Front half of a robot's forearm, 200 a year. Datum: the wrist's tilt axis; x back along the forearm, y across.
- Rear: iron tube collar, 278 across, face at x = 898, 190 bore, twelve M10 threads on a 250 circle, and a 6 mm locating pin on that circle at y = 125.
- Wrist: hangs on a reducer carrier 160 across, face at y = 104, sixteen M10 threads on a 128 circle, and a 6 mm locating pin at x = 40. It tilts 125° up and down on the side below y = 100. Round the axis it is 226 across. Its nose is 194 across and reaches 230 ahead of the axis; its motor reaches 120 behind it, from y = -122 to -22.
- Gears, running beyond y = 136: wheel 170 across at x = 0, idlers 87.5 across at x = 124 and 206, pinion at x = 275.
- Motor on the pinion's axis: 130 square, 215 long, 110 pilot, seat at y = 93, body toward -y.
- Six cables and hoses come along the middle from the rear.
- Load: 280 kg, 530 ahead of the tilt axis; 4.5 kN m peak from the wrist drive.
- Every kilogram here burdens the shoulder. Dust and oil outside, grease round the gears.

Weight decides the material: A356 aluminium, sand cast, as the shape is hollow with a gear case on one side.

From the collar a round tube with 12 mm walls narrows to about 188 by 184 mm at x = 620. There the load gives 280 × 9.81 × 1.15 = 3.2 kN m, or 12 MPa. Ahead of that, a scoop clears the tilting wrist and leaves a single cheek at the far side. The motor lies across in an oval pocket.

The gear room is cast into the cheek's outer face. It narrows to 93.5 mm along the idlers, where the cheek is bent most, so metal stays above and below them.

Aluminium is soft under screw heads. The carrier's screws get flat counterbores for captive steel washers. The seats of the collar's twelve bolts can't be cut from the front: the cheek stands straight ahead of four of them, and neither a drill nor a flat cutter gets past it. So they are flat seats 21 mm across and 12.5 mm deep, cut from the rear by a back-spotfacer through the 11 mm bolt holes. A washer of 2 mm and a head of 10 mm then end 0.5 mm below the face. Flat hardened washers, 20 mm across and 2 mm thick, are asked of the joint's designer in place of coned ones; the bolts keep their length. The four M4 threads between the bolts are drilled through and tapped from the rear too. Behind the front 9 mm their holes are opened to 5 mm, as 28 mm is too deep for an M4 tap.

The model, in CadQuery:

```python
"""Forearm."""

import math
import cadquery as cq

STOCK = 3  # on machined faces of castings
LEAD_IN = 1  # chamfer of every bore and spigot that fits
WIDE_PILOT_PLAY = 0.16
POINT = 0.3  # a drill's point of 118 degrees is this share of its diameter long
PITCHES = {3: 0.5, 4: 0.7, 5: 0.8, 6: 1, 8: 1.25, 10: 1.5, 12: 1.75, 16: 2, 20: 2.5}
CLEARANCE = {3: 3.4, 4: 4.5, 5: 5.5, 6: 6.6, 8: 9, 10: 11, 12: 13.5, 16: 17.5}
DOWEL = (6, 16)
CAPTIVE_WASHER = (20, 2)  # under the M10 heads that bear on the forearm's cheek
GAUGE_HOLE = (6, 8)  # a two-pin gauge enters this hole and one in the wrist at the tilt's zero
DIRECTIONS = {"+X": (1, 0, 0), "-X": (-1, 0, 0), "+Y": (0, 1, 0), "-Y": (0, -1, 0), "+Z": (0, 0, 1), "-Z": (0, 0, -1)}


def facing(way, x=0, y=0, z=0):
    """The plane through (x, y, z) that looks along `way`."""
    return cq.Plane((x, y, z), (0, 1, 0) if "X" in way else (1, 0, 0), DIRECTIONS[way])


def polar(radius, angle):
    return radius * math.cos(math.radians(angle)), radius * math.sin(math.radians(angle))


def ring(count, circle, start=0):
    """Evenly spaced points on a bolt circle of that diameter."""
    return [polar(circle / 2, start + 360 * k / count) for k in range(count)]


def mirrored(half):
    """A whole outline from its half on the +v side."""
    return [*half, *((p[0], -p[1], *p[2:]) for p in reversed(half))]


def outline(points, at):
    """A closed wire through the corners (u, v), or (u, v, radius) where they are rounded."""
    spots = [cq.Vector(*p[:2]) for p in points]
    ends = []
    for k, here in enumerate(spots):
        radius = points[k][2] if len(points[k]) > 2 else 0
        if not radius:
            ends.append((here, None, here))
            continue
        back, on = (spots[k - 1] - here).normalized(), (spots[(k + 1) % len(spots)] - here).normalized()
        half = back.getAngle(on) / 2
        reach = radius / math.tan(half)
        crown = here + (back + on).normalized() * (radius / math.sin(half) - radius)
        ends.append((here + back * reach, crown, here + on * reach))
    last = ends[-1][2]
    wire = cq.Workplane(at).moveTo(last.x, last.y)
    for start, crown, end in ends:
        if (start - last).Length > 1e-6:
            wire = wire.lineTo(start.x, start.y)
        if crown is not None:
            wire = wire.threePointArc((crown.x, crown.y), (end.x, end.y))
        last = end
    return wire.close()


def rectangle(u0, u1, v0, v1, radius=0):
    return [(u0, v0, radius), (u1, v0, radius), (u1, v1, radius), (u0, v1, radius)]


def oval(x, near, far, half, power):
    """A smooth ring across the X axis, from y = near to y = far; power 2 is an ellipse, more is fuller."""
    points = []
    for k in range(25):
        c, s = polar(1, 15 * k)
        size = (abs(c) ** power + abs(s) ** power) ** (-1 / power)
        points.append(cq.Vector(x, (near + far) / 2 + c * size * (far - near) / 2, s * size * half))
    up = cq.Vector(0, 0, 1)
    halves = (points[:13], up), (points[12:], -up)
    return cq.Wire.assembleEdges([cq.Edge.makeSpline(part, [way, -way], parameters=list(range(13))) for part, way in halves])


def evenly(rows, count=20):
    """Rows at even steps of their first value, on curves that pass through the given ones without overshoot."""
    rates = [[(v - u) / (b[0] - a[0]) for u, v in zip(a, b)] for a, b in zip(rows, rows[1:])]
    slopes = [rates[0], *([2 * p * q / (p + q) if p * q > 0 else 0 for p, q in zip(a, b)] for a, b in zip(rates, rates[1:])), rates[-1]]
    out = []
    for step in range(count):
        place = rows[0][0] + (rows[-1][0] - rows[0][0]) * step / (count - 1)
        k = max(j for j, row in enumerate(rows[:-1]) if row[0] <= place)
        span = rows[k + 1][0] - rows[k][0]
        t = (place - rows[k][0]) / span
        weights = (1 + 2 * t) * (1 - t) ** 2, t * t * (3 - 2 * t), span * t * (1 - t) ** 2, span * t * t * (t - 1)
        out.append([sum(w * v for w, v in zip(weights, values)) for values in zip(rows[k], rows[k + 1], slopes[k], slopes[k + 1])])
    return out


def prism(points, at, depth, edge=0):
    """An outline drawn out along its plane's normal, with the rims of both ends rounded by `edge`."""
    solid = outline(points, at).extrude(depth)
    return solid.faces(cq.selectors.ParallelDirSelector(at.zDir)).edges().fillet(edge) if edge else solid


def slab(points, y0, y1, edge=0):
    """A side outline (x, z), from y0 to y1."""
    return prism(points, facing("-Y", y=max(y0, y1)), abs(y1 - y0), edge)


def spun(points, at=cq.Plane.XY()):
    """A solid round the normal of `at`, from corners (diameter, z) or (diameter, z, radius)."""
    section = outline([(p[0] / 2, *p[1:]) for p in points], cq.Plane(at.origin, at.xDir, -at.yDir))
    return section.revolve(360, (0, 0, 0), (0, 1, 0))


def drum(d, z0, z1, at):
    return spun([(0, z0), (d, z0), (d, z1), (0, z1)], at)


def seat(at, d, depth=0, spigot=0, stock=0, fit=False):
    """The cutter of a round face, bore or spigot. `at` lies on its mouth; `stock` stands above that."""
    top, lead = stock + 0.5, LEAD_IN * fit
    outer = [(d, -depth), (d, top)]
    inner = [(spigot, top), (spigot, -depth)]
    if lead and spigot:
        inner = [(spigot - 2 * (lead + top), top), (spigot, -lead), inner[1]]
    elif lead:
        outer = [outer[0], (d, -lead), (d + 2 * (lead + top), top)]
    return spun(outer + inner, at)


def pad(at, u0, u1, v0, v1):
    """The cutter of a flat that is faced over the rectangle u0..u1, v0..v1."""
    return prism(rectangle(u0, u1, v0, v1, 10), at, STOCK + 0.5)


def holes(at, points, d, depth, pitch=0, drilled=0, sink=(0, 0), reamed=False, above=0.5):
    """Like holes on one plane. With `pitch` they are tapped `depth` deep and drilled `drilled` deep; `sink` is a counterbore (d, depth)."""
    core, deep = d, depth
    if pitch:
        core, deep = round(d - pitch + 0.001, 1), drilled or depth + 3 * pitch
    elif reamed:
        core, deep = d - 0.2, depth + 0.5
    wide, sunk = sink
    steps = [(wide, above), (wide, -sunk), (d, -sunk)] if wide else [(d, above)]
    steps += [(d, -depth), (core, -depth)] if core != d else []
    hole = spun([(0, above), *steps, (core, -deep), (0, -deep - POINT * core)]).val()
    return cq.Workplane(at).pushPoints(points).eachpoint(lambda place: hole.moved(place), useLocalCoordinates=True, combine=True)


def faced(at, d):
    return seat(at, d, stock=STOCK)


def bored(at, d, depth):
    return seat(at, d, depth, fit=True)


def tapped(at, points, size, depth, drilled=0, sink=(0, 0)):
    return holes(at, points, size, depth, PITCHES[size], drilled, sink)


def dowelled(at, *places):
    """Holes for half a dowel, at those places on the plane's first axis."""
    return holes(at, [(u, 0) for u in places], DOWEL[0], DOWEL[1] / 2 + 1, reamed=True)


MOTOR_PILOT, MOTOR_CIRCLE, MOTOR_SCREW = 110, 145, 8
MOTOR_THREAD = 16  # depth of the seat's tapped holes

GEAR_MODULE = 2.5
PINION_45, IDLER, WHEEL_5 = 22, 33, 66  # teeth


def gear_radius(teeth):
    return GEAR_MODULE * teeth / 2


def gear_tip(teeth):
    return GEAR_MODULE * (teeth + 2)


COLLAR, COLLAR_PILOT, COLLAR_CIRCLE = 278, 190, 250
COLLAR_BOLTS = ring(12, COLLAR_CIRCLE, 15)
COLLAR_COVER_SCREWS = ring(4, COLLAR_CIRCLE, 30)  # each midway between two bolts
FOREARM_ROOT, FOREARM_FLANGE, FOREARM_WALL = 898, 28, 12
COLLAR_FRONT = facing("-X", FOREARM_ROOT - FOREARM_FLANGE)
WASHER_SEAT = (21, 12.5)  # flat, for steel washers under the collar's bolts; a back-spotfacer cuts it from the rear, through the bolt's hole
FOREARM_ROWS = [(120, -88, 128, 106, 4), (230, -88, 132, 107, 3.8), (340, -92, 140, 108, 3.3), (440, -94, 144, 108, 2.9), (530, -92, 130, 99, 2.5), (620, -92, 96, 92, 2), (710, -98, 98, 98, 2), (800, -105, 105, 105, 2), (885, -111, 111, 111, 2)]  # x, near, far, half height, fullness
CHEEK_Y, GEAR_FLOOR_Y, COVER_Y, CHEEK_RADIUS, CHEEK_TAPER, GEAR_CASE_END = 100, 136, 160, 112, 2.5, 432
CHEEK_LUG = [(*polar(radius, angle), 3) for radius, angle in ((117, -46), (127, -46), (133, -35), (146, -29), (136, -21), (117, -24))]
SCOOP = [(100, CHEEK_Y + 1), (150, CHEEK_Y + 1, 95), (385, -72), (480, -104), (520, -150), (100, -150)]
SCOOP_BROW = 150  # radius by which the scoop runs out into the near side
IDLER_X = tuple(gear_radius(WHEEL_5) + k * gear_radius(IDLER) for k in (1, 3))  # two small idlers leave the cheek its depth
MOTOR_5_X = IDLER_X[-1] + gear_radius(IDLER) + gear_radius(PINION_45)
MOTOR_5_SEAT = facing("-Y", MOTOR_5_X, 93, 0)
POCKET = (172, 412, 80)  # front, rear, half height
POCKET_FLOOR_Y = MOTOR_5_SEAT.origin.y - STOCK
CARRIER_5, CARRIER_5_Y, CARRIER_5_BOLTS = 160, 104, ring(16, 128, 11.25)
GEAR_COVER_SCREWS = mirrored([polar(98, 160), polar(98, 105), (95, 94), (215, 88), (335, 83), (416, 36)])
IDLER_PIN, IDLER_PIN_DEPTH = 20, 17
CARRIER_5_DOWEL, COVER_DOWELS = 40, (-99, GEAR_CASE_END - 13)
FOREARM_PADS = [facing("-Z", 314, 61, -116), cq.Plane((385, 0, -118), (0, 1, 0), (0, 0, -1))]
FEED_THROUGH_THREAD = (16, 1.5)
USER_PAD, USER_PORTS = facing("+Y", 486, 146), {"air": (0, -19), "user": (0, 19)}  # air and signals for the gripper
TOP_PAD = facing("+Z", 390, -15, 120)
WRIST_GUIDE_SEAT = facing("-Y", 388, POCKET_FLOOR_Y, 0)  # behind motor 5
WRIST_GUIDE_SCREWS = [(0, 16), (0, -4)]


def gear_case(inset=0):
    """The cheek's outline."""
    radius = CHEEK_RADIUS - inset
    nose, knee = radius * math.tan(math.radians(45 + CHEEK_TAPER / 2)), GEAR_CASE_END - 80 - inset / 3
    return mirrored([(-radius, nose, radius - 0.5), (knee, nose - (knee + radius) * math.tan(math.radians(CHEEK_TAPER)), 110 - inset), (GEAR_CASE_END - inset, 60 - inset * 0.6, 50 - inset)])


GEAR_ROOM_5 = CHEEK_RADIUS - gear_tip(WHEEL_5) / 2 - 3  # the rim round the gears
GEAR_WAIST = gear_tip(IDLER) / 2 + 3


def gear_room():
    """It narrows along the idlers, where the cheek is bent most."""
    radius, end = CHEEK_RADIUS - GEAR_ROOM_5, gear_case(GEAR_ROOM_5)[1:3]
    corner = radius * math.tan(math.pi / 8)
    return mirrored([(-radius, radius, radius - 0.5), (corner, radius, radius - 0.5), (corner + radius - GEAR_WAIST, GEAR_WAIST, 30), (245, GEAR_WAIST, 30), (280, end[0][1] + 2, 30), *end])


IDLER_POINTS = [(x, 0) for x in IDLER_X]
FOREARM_FEATURES = [
    # spigot end and joint face
    faced(facing("+X", FOREARM_ROOT + 6), COLLAR_PILOT + 10),
    seat(facing("+X", FOREARM_ROOT + 6), COLLAR + 6, 6, spigot=COLLAR_PILOT - WIDE_PILOT_PLAY, fit=True),
    # collar bolts
    holes(COLLAR_FRONT, COLLAR_BOLTS, CLEARANCE[10], FOREARM_FLANGE + 1, sink=WASHER_SEAT),
    # tapped from the rear, where the points are mirrored; the thread is in the front 9 mm
    tapped(facing("+X", FOREARM_ROOT), [(u, -v) for u, v in COLLAR_COVER_SCREWS], 4, FOREARM_FLANGE + 1, sink=(5, FOREARM_FLANGE - 9)),
    dowelled(facing("+X", FOREARM_ROOT), COLLAR_CIRCLE / 2),
    # cheek face and carrier seat
    faced(facing("-Y", y=CHEEK_Y), 196),
    bored(facing("-Y", y=CHEEK_Y), CARRIER_5, CARRIER_5_Y - CHEEK_Y),
    # motor face, pilot and screws
    pad(MOTOR_5_SEAT, -66, 66, -66, 66),
    bored(MOTOR_5_SEAT, MOTOR_PILOT, 8),
    tapped(MOTOR_5_SEAT, ring(4, MOTOR_CIRCLE, 45), MOTOR_SCREW, MOTOR_THREAD, drilled=MOTOR_THREAD + 3),
    # cover face
    pad(facing("+Y", y=COVER_Y), -124, GEAR_CASE_END + 12, -124, 124),
    # carrier bolts, with captive washers
    holes(facing("+Y", y=GEAR_FLOOR_Y), CARRIER_5_BOLTS, CLEARANCE[10], GEAR_FLOOR_Y - CARRIER_5_Y + 1, sink=(CAPTIVE_WASHER[0] + 1, 11)),
    dowelled(facing("-Y", y=CARRIER_5_Y), CARRIER_5_DOWEL),
    dowelled(facing("+Y", y=COVER_Y), *COVER_DOWELS),
    # gauge hole
    holes(facing("+Z", 0, CHEEK_Y + 16, CHEEK_RADIUS), [(0, 0)], *GAUGE_HOLE, reamed=True, above=2),
    # feed-throughs
    holes(USER_PAD, list(USER_PORTS.values()), FEED_THROUGH_THREAD[0], 20, FEED_THROUGH_THREAD[1], 37),
    # idler pins and screws
    holes(facing("+Y", y=GEAR_FLOOR_Y), IDLER_POINTS, IDLER_PIN, IDLER_PIN_DEPTH, sink=(36, 1), reamed=True),
    tapped(facing("+Y", y=GEAR_FLOOR_Y - IDLER_PIN_DEPTH), IDLER_POINTS, 8, 32),
    # cover screws
    tapped(facing("+Y", y=COVER_Y), GEAR_COVER_SCREWS, 6, 14),
    # accessory pads
    *[tapped(at, [(-20, 0), (20, 0)], 6, 10) for at in (*FOREARM_PADS, TOP_PAD)],
    # guide screws
    tapped(WRIST_GUIDE_SEAT, WRIST_GUIDE_SCREWS, 5, 10),
]


def forearm_body(rows, wall=0):
    rings = [oval(x, near + wall, far - wall, half - wall, power) for x, near, far, half, power in evenly(rows)]
    return cq.Workplane(obj=cq.Solid.makeLoft(rings))


def on_pocket_wall(point):
    """Whether a point lies on the upright wall of the motor's pocket."""
    front, rear, half = POCKET
    corner = half - 8
    u = max(front + corner - point.x, point.x - (rear - corner), 0)
    v = max(abs(point.z) - 8, 0)
    return abs(math.hypot(u, v) - corner) < 0.01


def forearm_casting():
    root, face, below = facing("+X", FOREARM_ROOT), -FOREARM_FLANGE, facing("+Z", z=-150)
    forearm = forearm_body(FOREARM_ROWS).cut(prism(SCOOP, below, 300))
    # the two long edges of the scoop
    forearm = forearm.edges(cq.selectors.BoxSelector((230, -50, -130), (330, 60, 130))).fillet(2)
    forearm = forearm.cut(prism([*SCOOP[:2], (*SCOOP[2], SCOOP_BROW), *SCOOP[3:]], below, 300))
    forearm = forearm.union(slab(gear_case(), CHEEK_Y + 0.5, COVER_Y + STOCK, edge=3))
    forearm = forearm.union(drum(190, CHEEK_Y - STOCK, CHEEK_Y + 5, facing("+Y")))
    forearm = forearm.union(spun([(0, face - 12), (206, face - 12), (224, face), (COLLAR, face, 1), (COLLAR, STOCK), (COLLAR_PILOT + 2 * STOCK, STOCK), (COLLAR_PILOT + 2 * STOCK, 6 + STOCK), (0, 6 + STOCK)], root))
    for at in (*FOREARM_PADS, TOP_PAD):
        forearm = forearm.union(prism(rectangle(-32, 32, -11, 11, 8), at, -22, edge=2))
    forearm = forearm.union(slab(CHEEK_LUG, CHEEK_Y - 13, CHEEK_Y + 6, edge=2))
    # motor pocket, with a rounded mouth
    forearm = forearm.cut(slab(rectangle(POCKET[0], POCKET[1], -POCKET[2], POCKET[2], POCKET[2] - 8), -150, POCKET_FLOOR_Y))
    forearm = (
        forearm.edges("not |Y")
        .filter(lambda e: e.Center().y < POCKET_FLOOR_Y - 1 and on_pocket_wall(e.startPoint()) and on_pocket_wall(e.endPoint()))
        .fillet(2)
    )
    # hollow
    forearm = forearm.cut(forearm_body([(385, -58, 92, 68, 2.4), (470, -86, 130, 98, 2.6), *FOREARM_ROWS[4:-1], (850, -107, 107, 107, 2)], FOREARM_WALL))
    forearm = forearm.cut(spun([(0, -60), (186, -60), (160, -20), (160, 20), (0, 20)], root))
    forearm = forearm.union(prism(rectangle(-18, 18, -38, 38, 12), USER_PAD, -36, edge=2))
    # gear room
    forearm = forearm.cut(slab(gear_room(), GEAR_FLOOR_Y, 170))
    forearm = forearm.cut(drum(46, 90, 140, facing("+Y")))
    return forearm.cut(spun([(0, 10), (MOTOR_PILOT - 2 * STOCK, 10), (MOTOR_PILOT - 2 * STOCK, -9), (68, -14), (68, -60), (0, -60)], MOTOR_5_SEAT))


piece = forearm_casting()
for feature in FOREARM_FEATURES:
    piece = piece.cut(feature, clean=False)

result = piece
```
